The forearm of a large robot is one hollow shaft. It turns in the elbow and carries the wrist. All positions are behind the wrist's joint face.

- Wrist: pilot 140 mm, ten M10 screws on a 200 mm circle, 28° apart, and a 12 mm dowel at a radius of 96 mm.
- Lip seal for a 190 mm shaft, between 414 and 440 mm.
- Taper roller bearings: bore 160 mm at 440 to 478 mm, bore 130 mm at 810 to 842 mm. The shaft goes in from the front.
- Gear wheel on the rear end at 847 mm: twelve M10 screws on a 107 mm circle. A fixed 65 mm tube reaches 49 mm into the shaft.
- Cables run through to the wrist. Two more lines leave sideways into a hose, clamped 108 mm behind the face by two M8 screws, 108 mm apart.
- Load: 1,750 N·m of twist, and 3.0 kN acting 700 mm ahead of the face.
- Thousands a year: the same arm is built for many kinds of work.

Flange, collar, clamp pad and a wide bore in one stiff piece call for a casting: ductile iron in sand with a core, then turned at both ends and ground on its seats.

The seats step down from front to rear, 190, 160 and 130 mm, so seal and bearings pass as the shaft slides in. A cone 3 mm deep and 6 mm long leads it into the seal's lip.

Ahead of the elbow the tube tapers from 188 to 168 mm outside, with a wall of about 12 mm. A window of about 200 × 92 mm in one side lets the two lines out. It is the weak place: 3.0 kN × 0.97 m on about 144,000 mm³ gives 20 MPa. Stiffness and pouring set the wall, not strength.

The rear bore is 82 mm, which clears the fixed tube. The pad for the hose clamp stands 107 mm from the axis, just ahead of the window. A boss inside takes a clip for the wrist's cables.

CAD program (build123d, mm):

```python
"""Tube shaft, along y, with +y to the rear. The wrist's joint face is at y = -620, so a place behind that face is y + 620; the window looks to +x."""

import math
from dataclasses import dataclass
from functools import cache
from itertools import accumulate
from build123d import *

SHOULDER_HIGH, SHOULDER_OUT, LOWER_ARM, ELBOW_UP, FOREARM = 780, 320, 1125, 200, 1142
WRIST = 200
POSE = (4, -26, 44, 0, -23, 0)
STOCK = 3  # on machined faces of castings
PLAY, LEAD = 0.06, 0.5  # clearance of pilots on the diameter; lead-in chamfer
SEAL_LEAD = (3, 6)  # DIN 3760: the cone that leads a shaft into a lip, on the radius and along it
PRESS = 0.05
PITCH = {3: 0.5, 4: 0.7, 5: 0.8, 6: 1, 8: 1.25, 10: 1.5, 12: 1.75, 16: 2, 20: 2.5}
CLEAR = {3: 3.4, 4: 4.5, 5: 5.5, 6: 6.6, 8: 9, 10: 11, 12: 13.5, 16: 17.5, 20: 22}  # ISO 273, medium
HEAD = {3: (5.5, 2.5), 4: (7, 3), 5: (8.5, 4), 6: (10, 5), 8: (13, 6), 10: (16, 8), 12: (18, 10), 16: (24, 14), 20: (30, 17)}  # ISO 4762: head, key
POINT = 0.5 / math.tan(math.radians(59))  # a drill's point, in diameters
SHEET = 3
PLATE = 6
GASKET = 1
DOWELS = {6: 20, 12: 24}  # ISO 2338: diameter and length
WAYS = {s + a: Vector(*(float(s + "1") * (a == b) for b in "XYZ")) for a in "XYZ" for s in "+-"}
PLANES = {"X": Plane.YZ, "Y": Plane.ZX, "Z": Plane.XY}  # outlines across an axis are given in (y, z), (z, x) and (x, y)
STUD_IN_FLOOR = 3  # the anchor studs are cut off just inside the floor
FLOOR = Pos(0, 0, STUD_IN_FLOOR)
FRAME = FLOOR * Rot(0, 0, POSE[0])
LOWER = FRAME * Pos(0, -SHOULDER_OUT, SHOULDER_HIGH) * Rot(POSE[1], 0, 0)
ELBOW = LOWER * Pos(0, 0, LOWER_ARM) * Rot(POSE[2], 0, 0)
TUBE = ELBOW * Pos(0, 0, ELBOW_UP) * Rot(0, -POSE[3], 0)
FORK = TUBE * Pos(0, -FOREARM, 0)
TILT = FORK * Rot(POSE[4], 0, 0)
TOOL = TILT * Rot(0, -POSE[5], 0)


def polar(r, angle, u=0, v=0):
    return u + r * math.cos(math.radians(angle)), v + r * math.sin(math.radians(angle))


def spot(way, level, u=0, v=0):
    """The point at that level along the axis of way, and at (u, v) across it."""
    return PLANES[way[-1]].from_local_coords((u, v, level))


def circle_of(d, count, start=0, centre=(0, 0), step=None):
    return [polar(d / 2, start + k * (step or 360 / count), *centre) for k in range(count)]


def facing(way, level, centre=(0, 0), turn=0):
    """Where a round piece stands with its z along way; turn is the bearing of its x in the outline's plane."""
    return Plane(spot(way, level, *centre), spot(way, 0, *polar(1, turn)), WAYS[way]).location


def belt(circles, grow=0):
    """A closed outline of arcs and tangents, anticlockwise round circles (u, v, radius); a negative radius is a hollow corner."""
    rounds = [(Vector(u, v), r + grow) for u, v, r in circles]
    normals = [math.atan2((b - a).Y, (b - a).X) - math.acos((p - q) / (b - a).length) for (a, p), (b, q) in zip(rounds, rounds[1:] + rounds[:1])]
    on = lambda k, t: rounds[k][0] + Vector(math.cos(t), math.sin(t)) * rounds[k][1]
    edges = []
    for k, (_, r) in enumerate(rounds):
        sweep = (normals[k] - normals[k - 1]) % math.tau - math.tau * (r < 0)
        edges.append(Edge.make_three_point_arc(on(k, normals[k - 1]), on(k, normals[k - 1] + sweep / 2), on(k, normals[k])))
        edges.append(Edge.make_line(on(k, normals[k]), on((k + 1) % len(rounds), normals[k])))
    return Wire(edges)


def corners(*points):
    """The circles of a polygon with rounded corners (u, v, radius), anticlockwise."""
    out = []
    for before, (u, v, r), after in zip(points[-1:] + points[:-1], points, points[1:] + points[:1]):
        a, b = ((Vector(*p[:2]) - Vector(u, v)).normalized() for p in (before, after))
        centre = Vector(u, v) + (a + b) * (r / abs(a.cross(b).Z))
        out.append((centre.X, centre.Y, -r if a.cross(b).Z > 0 else r))
    return out


def oblong(u0, u1, v0, v1, r):
    return corners((u0, v0, r), (u1, v0, r), (u1, v1, r), (u0, v1, r))


def sketch(axis, level, circles, grow=0):
    return PLANES[axis].offset(level) * Face(belt(circles, grow))


def slab(axis, *sections, edge=(0, 0), ruled=True):
    """A loft along an axis through (level, circles, grow); edge rounds its first and its last face."""
    with BuildPart() as p:
        loft([sketch(axis, *s) for s in sections], ruled=ruled)
        for r, (level, *_) in zip(edge, (sections[0], sections[-1])):
            if r:
                fillet(p.faces().filter_by(PLANES[axis]).sort_by(lambda f: abs(f.center().dot(WAYS["+" + axis]) - level))[0].edges(), r)
    return p.part


def spun(profile, axis="Z", centre=(0, 0)):
    """A body of revolution from corners (radius, level) or (radius, level, fillet)."""
    with BuildPart() as p:
        with BuildSketch(Plane.XZ) as half:
            with BuildLine():
                Polyline([c[:2] for c in profile], close=True)
            make_face()
            for r, z, round_ in (c for c in profile if len(c) == 3):
                fillet(half.vertices().sort_by_distance((r, z, 0))[0], round_)
        revolve(axis=Axis.Z)
    return facing("+" + axis, 0, centre) * p.part


def boss(axis, start, end, centre, r0, r1, edge=0):
    """A round boss or cored hole that tapers from r0 to r1."""
    return spun([(0, start), (r0, start), (r1, end, edge) if edge else (r1, end), (0, end)], axis, centre)


def stepped(steps, side=1, track=None, cone=SEAL_LEAD):
    """Corners of a turned outline from (diameter, length) steps, with a lead-in on every outside edge; side -1 is a bore, and a seal runs on the diameter track."""
    ends, out = [0, *accumulate(length for _, length in steps)], []
    for k, (d, _) in enumerate(steps):
        deep, long = cone if d == track else (LEAD, LEAD)
        for z, other, inward in ((ends[k], k - 1, 1), (ends[k + 1], k + 1, -1)):
            proud = d and (not 0 <= other < len(steps) or side * (d - steps[other][0]) > 2 * deep)
            out += [(d / 2 - side * deep, z), (d / 2, z + inward * long)][::inward] if proud else [(d / 2, z)]
    return out


@dataclass
class Turned:
    """A turned blank along z from 0: steps (diameter, length) outside and in the bore."""
    outer: list
    inner: list = None
    track: float = None  # the diameter on which a seal runs
    cone: tuple = SEAL_LEAD

    @property
    def length(self):
        return sum(length for _, length in self.outer)

    @property
    def outline(self):
        return stepped(self.outer, track=self.track, cone=self.cone)

    def solid(self):
        return spun(self.outline + stepped(self.inner or [(0, self.length)], -1)[::-1])


@dataclass
class Holes:
    """Holes whose mouths look along way. thread: the tapped length; kind: drill, ream or flat (a counterbore)."""
    name: str
    way: str
    level: float
    points: list
    d: float
    depth: float
    thread: float = 0
    kind: str = "drill"
    fine: float = 0
    run_out: float = 2  # what a reamer leaves of the depth

    @property
    def pitch(self):
        return self.fine or PITCH[self.d]

    @property
    def core(self):
        return round(self.d - self.pitch + 0.01, 1) if self.thread else self.d - 0.2 * (self.kind == "ream")

    def solid(self):
        r, full = self.core / 2, self.thread or (self.depth - self.run_out) * (self.kind == "ream")
        mouth = [(self.d / 2, 0), (self.d / 2, -full), *[(r, -full)] * (full < self.depth)] if full else [(r, 0)]
        hole = spun([(0, 0), *mouth, (r, -self.depth), (0, -self.depth - POINT * self.core * (self.kind != "flat"))])
        return [facing(self.way, self.level, p) * hole for p in self.points]


def tapped(name, way, level, points, size, engaged, fine=0):
    pitch = fine or PITCH[size]
    return Holes(name, way, level, points, size, math.ceil(engaged + 5 * pitch), math.ceil(engaged + 2 * pitch), fine=fine)


def dowel_holes(way, level, points, d=6, wall=0, run_out=2):
    """Reamed for half a dowel's length, or through a wall of that thickness."""
    return Holes("dowel holes", way, level, points, d, (wall or DOWELS[d] / 2 + 1) + 2, kind="ream", run_out=run_out)


def zero_mark(way, level, centre):
    """One of two spots, drilled in the jig of the link's screw holes, that stand in line when an axis is at zero; the motor's turns are counted from there."""
    return Holes("zero mark", way, level, [centre], 4, 3)


def machine(cuts):
    """Takes the features off the part that is being built: the faces and seats, then the holes."""
    seats, holes = [cut.solid() for cut in cuts if not isinstance(cut, Holes)], [hole for cut in cuts if isinstance(cut, Holes) for hole in cut.solid()]
    for tools in filter(None, (seats, holes)):
        add(tools, mode=Mode.SUBTRACT)


@dataclass
class Bolts:
    """Socket cap screws whose heads bear at level and look along way; they pass through grip and hold in what lies under it."""
    size: int
    length: int
    way: str
    level: float
    points: list
    grip: float

    def clear(self, name, sunk=0):
        """Their clearance holes, counterbored from sunk above the heads' seat."""
        mouth = self.level + float(self.way[0] + "1") * sunk
        bores = [Holes(name + " counterbores", self.way, mouth, self.points, HEAD[self.size][0] + 2, sunk, kind="flat")]
        return [Holes(name, self.way, mouth, self.points, CLEAR[self.size], sunk + self.grip + 1)] + bores * bool(sunk)

    def tapped(self, name, wall=0):
        """Their threads: as deep as the screws need, or through a wall of that thickness."""
        return tapped(name, self.way, self.level - float(self.way[0] + "1") * self.grip, self.points, self.size, wall or self.length - self.grip)


@dataclass(frozen=True)
class Reducer:
    """A cycloidal reducer: output face on z = 0, input toward +z."""
    carrier: float
    body: float
    rim: float
    length: float
    flange: tuple  # from, to
    case_bolts: tuple  # size, length, circle, count
    carrier_bolts: tuple
    bore: float
    ratio: float
    rated: float
    kilograms: float

    def case_screws(self, way, output, centre=(0, 0), turn=0):
        size, length, d, count = self.case_bolts
        return Bolts(size, length, way, output - float(way[0] + "1") * self.flange[0], circle_of(d, count, 180 / count + turn, centre), self.flange[1] - self.flange[0])

    def carrier_screws(self, way, output, grip, centre=(0, 0)):
        size, length, d, count = self.carrier_bolts
        return Bolts(size, length, way, output + float(way[0] + "1") * grip, circle_of(d, count, 180 / count, centre), grip)


REDUCER_2 = Reducer(280, 330, 395, 140, (55, 85), (12, 45, 368, 24), (16, 60, 238, 16), 0, 267, 7000, 82)
REDUCER_6 = Reducer(106, 128, 168, 72, (22, 42), (8, 35, 150, 12), (10, 30, 80, 8), 0, 81, 412, 6.5)
PILOT_DEEP = 5
BEARING_4_FRONT = (160, 220, 38)
BEARING_4_REAR = (130, 180, 32)
SEAL_4_FRONT = (190, 230, 15)
RAIL_HIGH = 20
BOX_FRONT = 380
DISC_TOP = 362
OUTPUT_2 = -110
NECK_PAD_FACE, NECK_PAD_HIGH = -102, 742  # for the clip over axis 1
CARRIER_2_BOLTS = REDUCER_2.carrier_screws("-X", OUTPUT_2, 35)
ARM_CLIP_FACE = -202
ARM_CLIP_HIGH = 580
AXIS_4 = (ELBOW_UP, 0)
BARREL_END = -88
CASE_BACK = 318
FRONT_SEAT, REAR_SEAT = -142, 190  # the shoulders of the tube shaft's bearings
WRIST_ROOT, ROOT_R, ROOT_SPIGOT, TUBE_FLANGE = 522, 112, 140, 22
TUBE_FRONT, TUBE_REAR, COLLAR = WRIST_ROOT - FOREARM, REAR_SEAT + BEARING_4_REAR[2] + PILOT_DEEP, -206
INNER_SEAT = FRONT_SEAT - BEARING_4_FRONT[2]
TUBE_CLIP = (12, -568)  # x and y of the boss inside it that the wrist's cables are clipped to
HOSE_PAD, HOSE_PAD_Y = 107, -512
TUBE_WINDOW = corners((-452, 0, 14), (-405, -46, 20), (-295, -46, 20), (-240, 0, 14), (-295, 46, 20), (-405, 46, 20))
ROOT_BOLTS = Bolts(10, 45, "+Y", TUBE_FRONT + TUBE_FLANGE, circle_of(200, 10, 144, step=28), TUBE_FLANGE)
ROOT_DOWEL = polar(96, 90)
WHEEL_4_BOLTS = Bolts(10, 60, "+Y", TUBE_REAR + 45, circle_of(107, 12, 15), 45)
REAR_R, FRONT_R, TRACK_R = (BEARING_4_REAR[0] + PRESS) / 2, (BEARING_4_FRONT[0] + PRESS) / 2, SEAL_4_FRONT[0] / 2
TUBE_REAR_TURNED = [(REAR_R - LEAD, TUBE_REAR), (REAR_R, TUBE_REAR - LEAD), (REAR_R, REAR_SEAT - 4), (REAR_R + 2, REAR_SEAT - 4), (70, REAR_SEAT - 24), (78, FRONT_SEAT + 4), (FRONT_R, FRONT_SEAT), (FRONT_R, INNER_SEAT),
                    (TRACK_R - SEAL_LEAD[0], INNER_SEAT), (TRACK_R, INNER_SEAT - SEAL_LEAD[1]), (TRACK_R, COLLAR), (ROOT_R + 4, COLLAR)]
TUBE_FRONT_TURNED = [(ROOT_SPIGOT / 2 - LEAD, TUBE_FRONT - 4), ((ROOT_SPIGOT - PLAY) / 2, TUBE_FRONT - 4 + LEAD), ((ROOT_SPIGOT - PLAY) / 2, TUBE_FRONT), (ROOT_R + 4, TUBE_FRONT)]
FLANGE_BACK_TURNED = [(r, ROOT_BOLTS.level + y) for r, y in ((ROOT_R + 1, 0), (91, 0), (91, 7), (ROOT_R + 1, 7))]  # under the screws' heads


@cache
def tube_shaft_casting():
    with BuildPart() as p:
        add(spun([(58, TUBE_FRONT - 7), (73, TUBE_FRONT - 7), (73, TUBE_FRONT - STOCK), (ROOT_R, TUBE_FRONT - STOCK), (ROOT_R, ROOT_BOLTS.level + STOCK, 2), (84, ROOT_BOLTS.level + STOCK, 6), (94, -250, 30), (108, -226, 6), (108, COLLAR + STOCK),
                  (98, COLLAR + STOCK), (98, INNER_SEAT + STOCK), (83, INNER_SEAT + STOCK), (83, FRONT_SEAT), (80.5, FRONT_SEAT + 8), (72.5, REAR_SEAT - 24), (68, REAR_SEAT), (68, TUBE_REAR + STOCK),
                  (41, TUBE_REAR + STOCK), (41, 180, 30), (58, 135, 30), (66, -200, 30), (82, -260, 30), (73, -572, 20), (58, -596, 12)], "Y"))
        add(slab("X", (76, oblong(TUBE_CLIP[1] - 11, TUBE_CLIP[1] + 11, -10, 30, 6)), (TUBE_CLIP[0], oblong(TUBE_CLIP[1] - 9, TUBE_CLIP[1] + 9, -8, 28, 5))))
        add(slab("X", (40, oblong(HOSE_PAD_Y - 26, HOSE_PAD_Y + 26, -66, 66, 10)), (HOSE_PAD, oblong(HOSE_PAD_Y - 21, HOSE_PAD_Y + 21, -64, 64, 8))) - boss("Y", -600, -400, (0, 0), 76, 76))
        add(slab("X", (30, TUBE_WINDOW), (120, TUBE_WINDOW, 3)), mode=Mode.SUBTRACT)
    return p.part


def tube_shaft_cuts():
    clip = CLIPS["tube"].screw
    return [Holes("way for the driver", "-X", -88, clip.points, 13.5, 22), clip.tapped("clip screw"), *ROOT_BOLTS.clear("wrist screws"), WHEEL_4_BOLTS.tapped("wheel screws"), HOSE_CLAMPS["tube"].screws.tapped("clamp screws"),
            dowel_holes("-Y", TUBE_FRONT, [ROOT_DOWEL], 12, run_out=0), zero_mark("-Z", -108, (0, COLLAR - 7))]


CHEEK = 110
CABLE_COVER_TOP = 167
BOX = FLOOR * Pos(0, 0, RAIL_HIGH)
TALL = 95
SHORT = 28
BRACKET_FEET = [(-24, -10), (-24, 10)]
SECOND_CLIP = 59  # a tall bracket takes one at this height too
GUIDE_TUBE_BOLTS = Bolts(5, 16, "+Y", CASE_BACK + 8, circle_of(112, 3, 60, AXIS_4), 8)
GUIDE_TUBE = Turned([(65, 140), (124, GUIDE_TUBE_BOLTS.grip)], [(58, 140 + GUIDE_TUBE_BOLTS.grip)])  # keeps the harness off the turning roll wheel
GUIDE_PLACE = ELBOW * facing("+Y", GUIDE_TUBE_BOLTS.level - GUIDE_TUBE.length, AXIS_4)


@dataclass
class Clip:
    """A P-clip whose tab lies at level; its screw stands on the bearing toward from the bundle's centre."""
    link: Location
    d: float
    way: str
    level: float
    centre: tuple
    toward: float
    tabs: int = 1

    @property
    def place(self):
        return self.link * facing(self.way, self.level, self.centre, self.toward)

    @property
    def screw(self):
        return Bolts(6, 8 + 2 * self.tabs, self.way, self.level + float(self.way[0] + "1") * CLIP_TAB, [polar(clip_reach(self.d), self.toward, *self.centre)], CLIP_TAB * self.tabs)


@dataclass
class Bracket:
    link: Location
    way: str
    level: float
    corner: tuple
    turn: float
    high: float = TALL
    screw_long: float = 12

    @property
    def place(self):
        return self.link * facing(self.way, self.level, self.corner, self.turn)

    @property
    def screws(self):
        feet = [polar(v, self.turn + 90, *polar(u, self.turn, *self.corner)) for u, v in BRACKET_FEET]
        return Bolts(6, self.screw_long, self.way, self.level + float(self.way[0] + "1") * PLATE, feet, PLATE)

    def clip(self, d, toward, tabs=1, high=None):
        return Clip(self.place, d, "+X", PLATE + CLIP_TAB * (tabs - 1), polar(-clip_reach(d), toward, 0, high or self.high), toward, tabs)


def clip_reach(d):
    return d / 2 + 9


CLIP_TAB = 2.2
BRACKETS = {"frame": Bracket(FRAME, "+Z", DISC_TOP, (-170, -33), -90), "hub": Bracket(LOWER, "-X", CARRIER_2_BOLTS.level, (-12, 52), 20),
            "elbow": Bracket(ELBOW, "+X", BARREL_END, polar(152, -35), -35),
            "box": Bracket(BOX, "+Z", SHEET, (-24, BOX_FRONT + 28), 0, SHORT, 16), "neck": Bracket(FRAME, "+Y", NECK_PAD_FACE, (NECK_PAD_HIGH, -25), 90, screw_long=16),
            "guide": Bracket(GUIDE_PLACE, "+Z", GUIDE_TUBE.length, (17.5, 0), 180, SHORT)}
CLIPS = {"box": BRACKETS["box"].clip(33, -90), "neck": BRACKETS["neck"].clip(33, -90), "guide": BRACKETS["guide"].clip(17, 180), "tool guide": BRACKETS["guide"].clip(12, 0, 2),
         "tube": Clip(TUBE, 17, "-X", TUBE_CLIP[0], (TUBE_CLIP[1], 0), 90), "frame": BRACKETS["frame"].clip(29, -90), "hub": BRACKETS["hub"].clip(29, -90),
         "arm": Clip(LOWER, 29, "+X", ARM_CLIP_FACE, (0, ARM_CLIP_HIGH), 0), "elbow": BRACKETS["elbow"].clip(29, 0), "cheek": Clip(FORK, 12, "+X", CHEEK, (260, 0), 90),
         "nape": BRACKETS["neck"].clip(25, 90, high=SECOND_CLIP)}
HOSE_HIGH = 68
CLAMP_HALF = 64
CLAMP_EAR = 12


@dataclass
class HoseClamp:
    link: Location
    level: float
    centre: tuple
    turn: float

    @property
    def place(self):
        """The middle of the hose, which runs along y."""
        return self.link * facing("+X", self.level + HOSE_HIGH, self.centre, self.turn)

    @property
    def screws(self):
        return Bolts(8, 100, "+X", self.level + HOSE_HIGH + CLAMP_EAR + 4, circle_of(2 * CLAMP_HALF - 20, 2, self.turn, self.centre), HOSE_HIGH + CLAMP_EAR + 4)


HOSE_CLAMPS = {"tube": HoseClamp(TUBE, HOSE_PAD, (HOSE_PAD_Y, 0), 90), "wrist": HoseClamp(FORK, CABLE_COVER_TOP + GASKET, (134, -2), 140)}
DRUM_CORE = 124
DRUM_TURN = 20
TOOL_PILOT = 100
DRUM_PLACE, HOSE_GUIDE_PLACE = (link * facing("-Y", PILOT_DEEP - WRIST, turn=90 - DRUM_TURN) for link in (TOOL, TILT))
FLANGE_DRUM = Turned([(200, 20), (DRUM_CORE, 117), (184, 18)], [(REDUCER_6.carrier, PILOT_DEEP), (50, 15), (98, 129), (TOOL_PILOT, 6)])
GUIDE_FLAT = 132
LOOP_LANE = 32
DRUM_CLIP_TURN = -90
CLIPS["loop"] = Clip(HOSE_GUIDE_PLACE, 12, "-Y", GUIDE_FLAT, (LOOP_LANE, -15), 180)
CLIPS["drum"] = Clip(DRUM_PLACE, 12, "+Z", FLANGE_DRUM.outer[0][1], polar(73, DRUM_CLIP_TURN), DRUM_CLIP_TURN)

with BuildPart() as p:
    add(tube_shaft_casting())
    for turned, out in ((TUBE_REAR_TURNED, 10), (TUBE_FRONT_TURNED, -10)):
        end = turned[0][1]
        add(spun([(0, end), *turned, (turned[-1][0], end + out), (0, end + out)], "Y"), mode=Mode.SUBTRACT)
    add(spun(FLANGE_BACK_TURNED, "Y"), mode=Mode.SUBTRACT)
    machine(tube_shaft_cuts())

result = p.part
```
